This piece joins a drone's leg tube to the hinge under its hub. Take the hinge axis as datum, with the leg running down from it.

- The hub's lug is a blade 11 mm thick, with a 4 mm hinge hole. Its end face, 15 mm below the axis, is square to the leg when the leg is down.
- A 4 × 24 mm dowel is the hinge pin. An M4 × 25 screw, entering from the front, locks the leg through a 4.1 mm hole in the blade, 10 mm from the axis.
- The leg is a carbon tube, 25 mm outside.
- The leg swings from 15° to 87° off plumb. The lug's foot lies 5.1 mm above the axis, and an arm tube 13.5 mm above it.

A hard landing puts 165 N upward on the foot, 360 mm down the leg. We need 400 a year.

The landing load acts 360 × sin 15° = 93 mm outside the hinge, so the fork must pass 15.4 N m into the lock screw.

The body is round, so it is turned from 6061-T6 and bored 25.1 mm, 27 mm deep, for a bonded tube. The fork is then milled. Its slot is 11.2 mm wide, and its floor lies 15 mm below the axis, where it meets the blade's end and stops the leg going inward.

Two cheeks, 9.4 × 6.4 mm, remain. At the lock hole their section modulus is about 173 mm³, so the landing gives some 86 MPa, well under yield. Their tips are rounded to a 4.6 mm radius and pass under the lug's foot. The front cheek is drilled 4.2 mm for the lock screw and the rear one is tapped M4; the hinge holes are 3.98 mm to grip the dowel.

The 29 mm body meets the arm tube at 87° and ends the fold. Its neck narrows to 26 mm; a full-width corner would touch earlier.

The part in build123d (millimetres):

```python
"""Leg socket. The origin is the leg's pivot; the strut leaves along -z."""

import math
from build123d import *

M2_5 = 2.5
M3 = 3
M4 = 4
CLEAR = {M2_5: 2.7, M3: 3.2, M4: 4.2}
BOND = 0.1  # play of a bonded seat
LEAD_IN = 0.3
TUBE_D = 25
TUBE_BORE = 23
LUG_BLADE = 11
LEG_LOCK = 10
FORK_DEPTH = 15
FORK_W = 24
FORK_TIP = 4.7
SOCKET_D, SOCKET_NECK, SOCKET_SEAT, SOCKET_END = 29, 26, 21, 48
BASE = (Align.CENTER, Align.CENTER, Align.MIN)


def both_sides(half):
    """An outline from its right half."""
    return half + [(-x, y) for x, y in reversed(half) if x]


def outline(points, radius=0.0):
    """A polygon, with rounded corners."""
    area = sum(a[0] * b[1] - b[0] * a[1] for a, b in zip(points, points[1:] + points[:1]))
    with BuildSketch() as sketch:
        Polygon(*(points if area > 0 else points[::-1]), align=None)
        if radius:
            fillet(sketch.vertices(), radius)
    return sketch.sketch


def section(points):
    """The half section (r, z) of a turned piece."""
    return Plane.XZ * outline(points)


def holes(d, places):
    with BuildSketch() as sketch:
        with Locations(*places):
            Circle(d / 2)
    return sketch.sketch


def seat(d, mouth, floor, below):
    """A bore from its lead-in down to its shoulder, which ends at the diameter below."""
    return [(d / 2 + LEAD_IN, mouth), (d / 2, mouth + math.copysign(LEAD_IN, floor - mouth)), (d / 2, floor), (below / 2, floor)]


SOCKET_OUTSIDE = [(SOCKET_D / 2, -SOCKET_END), (SOCKET_D / 2, -FORK_DEPTH - 4), (SOCKET_NECK / 2, -FORK_DEPTH), (SOCKET_NECK / 2, FORK_TIP)]
SOCKET_INSIDE = seat(TUBE_D + BOND, -SOCKET_END, -SOCKET_SEAT, TUBE_BORE - 3)

with BuildPart() as part:
    revolve(section([(0, -FORK_DEPTH), (0, -SOCKET_SEAT), *SOCKET_INSIDE[::-1], *SOCKET_OUTSIDE[:3]]))
    with BuildSketch(Plane.XZ) as cheek:
        add(outline(both_sides([(FORK_TIP, -FORK_DEPTH), (FORK_TIP, FORK_TIP)])))
        fillet(cheek.vertices().group_by(Axis.Y)[-1], FORK_TIP - 0.1)
    extrude(amount=FORK_W / 2, both=True)
    with Locations((0, 0, -FORK_DEPTH)):
        Box(SOCKET_D, LUG_BLADE + 0.2, SOCKET_D, align=BASE, mode=Mode.SUBTRACT)
    with BuildSketch(Plane.XZ):
        Circle(M4 / 2 - 0.01)
        add(holes(M4, [(0, -LEG_LOCK)]))
    extrude(amount=FORK_W, both=True, mode=Mode.SUBTRACT)
    with BuildSketch(Plane.XZ):
        add(holes(CLEAR[M4], [(0, -LEG_LOCK)]))
    extrude(amount=FORK_W, mode=Mode.SUBTRACT)

result = part.part
```
